This plate joins the running gear of a shuttle axis to the tray table above it. The datum lies on its underside, midway between the four belt holders, x along the travel. Below are four belt holders with M5 threads at x = 33 and 103, y = 7 and 73, and one more at x = 103, y = 40, in the packer that lies on the belt's back in each holder, all mirrored to each side. On top lie two tubes, 50.8 mm wide and 600 long, centred at y = 48 to each side; M6 bolts come down through them at x = 45 to each side and reach 11.6 mm into the plate. A cable chain's bracket has a foot 63.5 x 60 mm under one edge, with its outer face at y = -155 and M5 screws at x = 20 to each side, y = -104.6. Table and tray make 59 kg in motion, driven and braked with up to 1.7 kN. Twenty a year, indoors.

Running gear and table need two flat, parallel faces, so the plate is routed from 15.88 mm 6061-T6 tooling plate, which comes flat, and only the outline and holes are cut. It is 280 x 235 mm.

Twenty M5 screws hold it to the four belt holders and their packers. The table's tubes lie over many of them, so every head is sunk 7.5 mm, below the surface. That leaves 8.4 mm of plate under the heads.

Four M6 threads take the bolts that come down through the tubes. The thickness gives those bolts their full 11.6 mm of thread without nuts underneath, where the belts run.

One side reaches out to y = -155, the other only to 80. The long side carries the chain's bracket on two M5 threads, clear of the belt holders, and saves a separate outrigger.

CAD program (FreeCAD, mm):

```python
"""Table carriage plate."""

import math
import FreeCAD as App
import Part
from FreeCAD import Vector

Z = Vector(0, 0, 1)
BOTH = (-1, 1)
CLEAR = {3: 3.4, 4: 4.5, 5: 5.5, 6: 6.6, 8: 9}  # ISO 273 clearance holes
SINK = {4: 8, 5: 10, 6: 11, 8: 15}  # counterbores for socket heads


def grid(xs, ys, zs):
    return [(x, y, z) for x in xs for y in ys for z in zs]


def pair(half, middle=0):
    return (middle - half, middle + half)


def block(xs, ys, zs):
    """A box between two values on each axis."""
    return Part.makeBox(xs[1] - xs[0], ys[1] - ys[0], zs[1] - zs[0], Vector(xs[0], ys[0], zs[0]))


def holes(shape, points, way, d, depth):
    """Holes that enter at the points and run that way. A hole at a thread's major diameter is tapped."""
    return shape.cut([Part.makeCylinder(d / 2, depth, Vector(*p), way) for p in points])


def sunk_holes(shape, points, way, size, depth, sink):
    """Clearance holes with a counterbore for a socket head."""
    shape = holes(shape, points, way, CLEAR[size], depth)
    return holes(shape, points, way, SINK[size], sink)


WIDE = 160
TRACK = 40
GUIDE_BLOCK_L = 61.4
GUIDE_SPAN = 160  # between the guide blocks of a carriage
HOLDER_L = 100
HOLDER_NOSE = 6
HOLDER_SCREWS_X = pair(35)
HOLDER_SCREWS_Y = pair(33)
PACKER_SCREW = 35
PLATE_T, PLATE_SINK = 15.88, 7.5  # carriage plates


def holder_reach():
    """From a guide block's middle to the nose of its belt holder, which stands proud of the block's end."""
    return math.ceil(GUIDE_BLOCK_L / 2) + 1 + HOLDER_NOSE


def holder_middle():
    return holder_reach() - HOLDER_L / 2


def carriage_holes():
    """The screws into each belt holder and its packer."""
    screws_at = grid(HOLDER_SCREWS_X, HOLDER_SCREWS_Y, [0]) + [(PACKER_SCREW, 0, 0)]
    return [(s * (GUIDE_SPAN / 2 + holder_middle() + u), y + v, PLATE_T) for s in BOTH for y in pair(TRACK) for u, v, _ in screws_at]


ANGLE_FOOT = 63.5
ANGLE_FOOT_IN = 13.1
ANGLE_SCREWS = pair(20)
CARRIAGE_L = 280
TABLE_DRIVER_Y = -155
RISER_BOLTS = grid(pair(45), pair(48), [0])

plate = block(pair(CARRIAGE_L / 2), (TABLE_DRIVER_Y, WIDE / 2), (0, PLATE_T))
plate = sunk_holes(plate, carriage_holes(), -Z, 5, PLATE_T, PLATE_SINK)
plate = holes(plate, RISER_BOLTS, Z, 6, PLATE_T)
plate = holes(plate, grid(ANGLE_SCREWS, [TABLE_DRIVER_Y + ANGLE_FOOT - ANGLE_FOOT_IN], [0]), Z, 5, PLATE_T)

result = plate.removeSplitter()
Part.show(result)
```
